We need the lower centre plate of a small quadcopter: arms stand on it, legs hook into it, battery and camera hang from it. Datum is the craft's centre, nose toward -y; u runs out along each 45° diagonal, v across it.

- Arm plates, 1.5 mm thick, two per arm: their lines pass v = ±27 at u = 0 and close in by 8°. Each has two feet, 2.5 mm long, centred 27.75 and 37.75 mm along its line; the inner foot has a 1.2 mm toe pointing inward.
- Legs, 1.5 mm plates at v = ±13.25: hook neck from u = 35 to 41, nose 3 mm inward. One M3 screw at u = 60.
- M3 frame screws at (±37, ±8.7) and (±8.7, ±37); camera screws at (±25, -58).
- Leads with plugs already on pass at (±15, -51.5), in split grommets for 7 mm holes.
- Ties pass through slots of 12 x 2.5 mm at (±56, ±6.5), in a tab on either side.

A hard landing, a flat drop of 0.2 m onto stone, puts 260 N on a leg at u = 89. Dry halls. 600 a year.

Everything that meets this plate does so through slots and holes, so it is a flat piece: 2 mm aluminium 7075-T6, cut by laser, tumbled and anodised. The legs pry on it, which calls for the hard alloy.

Slots are 1.7 mm wide for 1.5 mm plates. Those for the arms are 3.9 mm long, so that foot and toe drop in together and then slide inward under the sheet. The leg slots are 9.4 mm long, enough for neck and nose.

Four lobes reach out to u = 65 and carry the leg screws; two ears at the nose carry the camera. A 60 mm square window saves about 18 g. Its corners have a radius of 20 mm, since a sharp corner would reach u = 42 and cut into the metal between each leg's two slots.

The lead holes have a 2 mm slit to the edge, through which a lead slips in with its plug on.

The model, in CadQuery:

```python
"""Lower plate."""

import cadquery as cq

CUT_M3 = 3.4
PLATE = 1.5
LOWER_T = 2.0
SLOT_PLAY = 0.2
SLOT_W = PLATE + SLOT_PLAY
CORNER_R = 1.0
ARMS = {"front right": 225, "rear right": 135, "rear left": 45, "front left": 315}
FRAME_SCREW = (37.0, 8.7)  # each runs right beside an arm plate, with its head over it, so that all of its pull pinches the arm's root
SIDE_TAB_X, SIDE_TAB_Y = 64.5, 10.5
TIE_SLOT, TIE_SLOT_AT = (12.0, 2.5), (56.0, 6.5)
LOWER_HALF = [(0, -51), (5, -51), (16, -63), (29, -63), (29, -43), (39, -53), (53, -39), (45.5, -31.5), (45.5, -16), (51, -SIDE_TAB_Y), (SIDE_TAB_X, -SIDE_TAB_Y),
              (SIDE_TAB_X, SIDE_TAB_Y), (51, SIDE_TAB_Y), (45.5, 16), (45.5, 31.5), (53, 39), (39, 53), (31.5, 45.5), (0, 45.5)]
LOWER_WINDOW = 60.0
LOWER_WINDOW_R = 20.0
LUG_WINDOW, LUG_HOLES, LUG_HOLE = [(41, -5.5), (50, 0), (41, 5.5)], [(38, 4.5), (62.5, 6.5)], 2.0
LEAD_AT, LEAD_HOLE = (15.0, -51.5), 7.0
LEAD_SLIT, LEAD_SLIT_ANGLE = (10.0, 2.0), 47.5  # a lead slips in from the edge with its plugs on
ARM_V, ARM_TAPER = 27.0, 8.0
ROOT_FOOT, ROOT_FEET_AT, TOE = 2.5, (27.75, 37.75), (1.2, 1.5)  # in the lower plate; the inner foot's toe slides under it, so an arm plate stands by itself
LEG_GAP = 25.0
LEG_V = (LEG_GAP + PLATE) / 2
HOOK_U = 35.0
HOOK_NECK = 6.0
HOOK_NOSE = 3.0
BRACE_U = 60.0
BRACKET_SCREW = (25.0, -58.0)


def both_sides(half):
    """A closed outline from its half at x >= 0, which starts and ends on the centre line."""
    return half[1:-1] + [(-x, y) for x, y in reversed(half[1:-1])]


def mirrored(x, y):
    return [(x, y), (-x, y)]


def corners(x, y):
    return [(x, y), (-x, y), (-x, -y), (x, -y)]


def rounded(points, radius):
    """A plate in the shape of a polygon with rounded corners."""
    return cq.Workplane("XY").polyline(points).close().extrude(LOWER_T).edges("|Z").fillet(radius)


def at(x, y, angle=0):
    return cq.Location((x, y, 0), (0, 0, 1), angle)


def arm_line(side):
    """In an arm's frame: the middle plane of one of its two plates."""
    return at(0, side * ARM_V, -side * ARM_TAPER)


def each_arm(*places):
    return [at(0, 0, angle) * place for angle in ARMS.values() for place in places]


def along_arms(s):
    return each_arm(*[arm_line(side) * at(s, 0) for side in (1, -1)])


CARRIER_AT, FLOW_AT = corners(*FRAME_SCREW), mirrored(FRAME_SCREW[1], FRAME_SCREW[0])
HANGER_AT = CARRIER_AT + FLOW_AT
FRAME_NUT_AT = mirrored(FRAME_SCREW[1], -FRAME_SCREW[0])
LEAD_HOLES = [at(side * LEAD_AT[0], LEAD_AT[1], 270 - side * LEAD_SLIT_ANGLE) for side in (1, -1)]

hook_slot = HOOK_NECK + HOOK_NOSE + 2 * SLOT_PLAY

plate = rounded(both_sides(LOWER_HALF), 2)
plate = plate.cut(rounded(corners(LOWER_WINDOW / 2, LOWER_WINDOW / 2), LOWER_WINDOW_R))
lug_window = rounded(LUG_WINDOW, CORNER_R)
for angle in ARMS.values():
    plate = plate.cut(lug_window.rotate((0, 0, 0), (0, 0, 1), angle))

plate = (
    plate
    .pushPoints([place for foot in ROOT_FEET_AT for place in along_arms(foot + TOE[0] / 2)])
    .rect(ROOT_FOOT + TOE[0] + SLOT_PLAY, SLOT_W)
    .cutBlind(LOWER_T)
    .pushPoints(each_arm(*[at(HOOK_U + (hook_slot - SLOT_PLAY) / 2, side * LEG_V) for side in (1, -1)]))
    .rect(hook_slot, SLOT_W)
    .cutBlind(LOWER_T)
    .pushPoints(corners(*TIE_SLOT_AT))
    .slot2D(*TIE_SLOT)
    .cutBlind(LOWER_T)
    .pushPoints(each_arm(*[at(u, side * v) for u, v in LUG_HOLES for side in (1, -1)]))
    .circle(LUG_HOLE / 2)
    .cutBlind(LOWER_T)
    .pushPoints(LEAD_HOLES)
    .circle(LEAD_HOLE / 2)
    .cutBlind(LOWER_T)
    .pushPoints([place * at(LEAD_SLIT[0] / 2, 0) for place in LEAD_HOLES])
    .rect(*LEAD_SLIT)
    .cutBlind(LOWER_T)
    .pushPoints([*HANGER_AT, *FRAME_NUT_AT, *mirrored(*BRACKET_SCREW), *each_arm(at(BRACE_U, 0))])
    .circle(CUT_M3 / 2)
    .cutBlind(LOWER_T)
)

result = plate
```
